A motor driver chip on a small robot gives off up to about 1.6 W and needs cooling without a fan. The circuit board hangs level under the deck with its parts pointing down, so air moves along the chip's height.

Datum: the board's face, and the plane of the chip's back.

- Chip: a metal tab 20 mm wide and 1.6 mm thick, from 3 to 20.5 mm off the board, with a hole for an M3 x 6 screw at 17.5 mm.
- Board: 1.6 mm thick, reaching 13 mm behind the chip's back, with two 2.4 mm holes, 16 mm apart and 2.25 mm behind the chip's back, for M2 x 6 screws.
- Room: no more than 24 mm from the board, to keep the robot's ground clearance.

The cooler also has to hold the chip upright against knocks. 3,000 a year, used indoors.

The section is the same all the way up, so I saw the sink from an aluminium extrusion, drill and tap it, and anodise it black. The fins run along the chip's height, the way the warm air rises. The board covers their upper ends, so there the air has to turn and leave between the fin tips.

It is 23 mm wide and 21 mm high, which covers the whole tab and stays inside the 24 mm. The 4.5 mm base gives the M3 screw its thread: 4.4 mm of it remains after the tab. The same base takes the two M2 screws from the board, tapped 6 mm deep, so the sink props up the chip.

Six fins, 1.2 mm thick and 9 mm long, leave gaps of about 3.2 mm. With the base that makes some 30 cm² of surface. At 10 W/m²K, 1.6 W warms it by about 50 K, an estimate still to be tested. The board over the fins slows the air: at 7 W/m²K it would be about 76 K, so the test has to be run with the sink hanging under its board.

CAD program (CadQuery, mm):

```python
"""Heat sink, drawn upside down: the board's face is z = 0, and the chip's back is y = 0."""

import cadquery as cq

BRIDGE_HOLE_Z = 17.5
SINK_W, SINK_H, SINK_BASE, SINK_FINS, FIN_T, FIN_L, SINK_PITCH, SINK_TAP, SINK_DRILL = 23, 21, 4.5, 6, 1.2, 9, 16, 6, 7.5

gap = (SINK_W - SINK_FINS * FIN_T) / (SINK_FINS - 1)
slots = (
    cq.Workplane("XY")
    .center(0, SINK_BASE + FIN_L)
    .rarray(gap + FIN_T, 1, SINK_FINS - 1, 1)
    .rect(gap, 2 * FIN_L)
    .extrude(SINK_H)
    .edges("|Z")
    .fillet(1)
)
bridge_hole = cq.Workplane("XZ").center(0, BRIDGE_HOLE_Z).circle(3 / 2).extrude(-SINK_BASE - 1)
holes = cq.Workplane("XY").center(0, SINK_BASE / 2).rarray(SINK_PITCH, 1, 2, 1)

sink = (
    cq.Workplane("XY")
    .box(SINK_W, SINK_BASE + FIN_L, SINK_H, centered=(True, False, False))
    .cut(slots)
    .edges("|Z and (<Y or >Y)")
    .fillet(0.4)
    .cut(bridge_hole)
    .cut(holes.circle(2 / 2).extrude(SINK_TAP, combine=False))
    .cut(holes.circle(1.6 / 2).extrude(SINK_DRILL, combine=False))
)

result = sink
```
